A sweeper's litter hopper is tipped by a link on each side. This part stands out from the hopper's side and carries the pin on which the link turns.

Distances in mm outward from the hopper's outer face, a stainless steel plate 8 thick:
- Link: 8 thick, from 22 to 30. It needs 1 of room on its inner side for a bush flange.
- Pin: a shoulder screw with a 10 mm shoulder and an M8 thread 8 long, which seats on the part's outer end.
- A lifting arm passes between hopper and link, from 1.5 to 11.5. Its edge comes within 13 of the part's axis.
- Load: the tip drive's peak of 280 N m, on an effective crank of 35 mm, shared by two links: 4 kN across the axis, 26 from the plate.
- Wet, sour litter; 400 a year.

The part is a short cantilever, so the root decides. It bends there with 4,000 × 0.026 = 104 N m. At 20 mm across with an 8 mm bore the section modulus is 765 mm³, which gives 136 MPa, below the 210 that stainless 304 stands. At 16 mm it would be 276 MPa and yield. At 20 mm the passing arm still clears it by 3 mm.

It is 304, like the plate, so the weld between them doesn't start rust. Turning from bar suits a plain round piece. The length is 21 mm, which leaves the 1 mm for the bush flange.

The M8 thread runs right through, so it can be tapped in one pass. Both ends have a 0.5 mm chamfer.

The model, in CadQuery:

```python
"""Hopper stud."""

import cadquery as cq

PLATE = 8
END_GAP = 1.5  # between weldments that turn on each other: a bush's flange of 1, and play for the welder
HOPPER_X = 250
DUMP_X = HOPPER_X + PLATE + END_GAP


def stud(length):
    return (
        cq.Workplane("XY")
        .circle(20 / 2)
        .extrude(length)
        .edges("%CIRCLE")
        .chamfer(0.5)
        .faces(">Z")
        .workplane()
        .hole(8)
    )


DUMP_T = 10


def make_hopper_stud():
    return stud(CRANK_X - HOPPER_X)


CRANK_X = DUMP_X + DUMP_T + END_GAP

result = make_hopper_stud()
```
